Design the post that receives a rack pin on a drone's arm. The pin is 2 mm thick and 6 mm long, comes from above and floats a little. Datum: the post's axis, on the upper face of a ring terminal.

The terminal is 0.8 mm thick, 6.4 mm across, with a 3.2 mm hole. Under it is a base with an M3 thread right through its 3.04 mm thickness, and below that a 3.2 mm clearance hole in the arm. The post has to clamp the terminal and conduct to both pin and terminal.

A propeller guard beside it rises 6.2 mm above the datum, and the rack's plate, which rests on the post, must clear it by 5 mm. Side force: 10 N at the top. Used outdoors, 12,000 a year.

Everything here but two flats is round about one axis, so the post is turned from 6061-T6 bar. The alloy conducts, but bare it grows an insulating oxide skin, and nothing presses a loose pin through that skin. The post is therefore plated with 15 µm of electroless nickel, which coats the bore too. To make room, the thread is cut 0.06 mm smaller in pitch diameter and the bore 0.03 mm wider; the sizes below are after plating. A plain 2 mm pin still hangs loose in the bore, so the rack's designer is asked for a spring leaf on the pin that bows out to 2.4 mm and bears on the bore. Without that leaf, the post doesn't conduct reliably to the pin.

It is 13 mm tall, which puts the rack's plate 6.8 mm above the guard. The bore is 2.2 mm and 7 mm deep: 0.1 mm of play round the pin and 1 mm beyond its tip. At a sharp mouth, a pin that comes down more than 0.1 mm off lands on the rim. The mouth therefore has a 90° countersink 3.6 mm across, which takes in a pin 0.8 mm off and leaves a flat ring 0.6 mm wide for the rack's plate to rest on. The body is 5.4 mm thick, leaving a 1.6 mm wall. A 6.8 mm collar at the foot covers the whole ring of the terminal.

The M3 stud is 4.4 mm long. Its first 0.8 mm is relieved to 2.3 mm, where it passes the terminal, so the thread runs out before the collar seats. That neck is the weakest section: 10 N × 13.8 mm over 1.19 mm³ gives 116 MPa, under half of the alloy's yield. The ends and the collar have 0.3 mm chamfers.

A post that is smooth all round gives a spanner no hold to tighten it onto the terminal. This one has two flats just above the collar, 4.5 mm apart and 4 mm high, which leave a 1.15 mm wall at the bore. The stud also carries a nylon locking patch against the motors' vibration, which isn't drawn.

CAD program (CadQuery, mm):

```python
"""Contact post, with 0.015 mm of electroless nickel. Sizes are after plating."""

import cadquery as cq

POST_D, POST_H, POST_COLLAR_D, POST_COLLAR_H = 5.4, 13, 6.8, 5
POST_BORE, POST_BORE_DEPTH, POST_CHAMFER = 2.2, 7, 0.3
POST_MOUTH_D = 3.6  # the countersink leads the pin in
POST_FLATS, POST_FLATS_H = 4.5, 4  # for a spanner
POST_STUD_D, POST_STUD_L, POST_RELIEF_D, POST_RELIEF_L = 3, 4.4, 2.3, 0.8

post = (
    cq.Workplane("XY")
    .circle(POST_COLLAR_D / 2)
    .extrude(POST_COLLAR_H)
    .faces(">Z")
    .edges()
    .chamfer(POST_CHAMFER)
    .faces(">Z")
    .workplane()
    .circle(POST_D / 2)
    .extrude(POST_H - POST_COLLAR_H)
    .faces(">Z")
    .edges()
    .chamfer(POST_CHAMFER)
    .faces("<Z")
    .workplane()
    .circle(POST_RELIEF_D / 2)
    .extrude(POST_RELIEF_L)
    .faces("<Z")
    .workplane()
    .circle(POST_STUD_D / 2)
    .extrude(POST_STUD_L - POST_RELIEF_L)
    .faces("<Z")
    .edges()
    .chamfer(POST_CHAMFER)
    .faces(">Z")
    .workplane()
    .cskHole(POST_BORE, POST_MOUTH_D, 90, depth=POST_BORE_DEPTH)
)

flats = (
    cq.Workplane("XY", origin=(0, 0, POST_COLLAR_H))
    .pushPoints([(side * (POST_FLATS + POST_D) / 2, 0) for side in (-1, 1)])
    .rect(POST_D, POST_D)
    .extrude(POST_FLATS_H)
)

result = post.cut(flats)
```
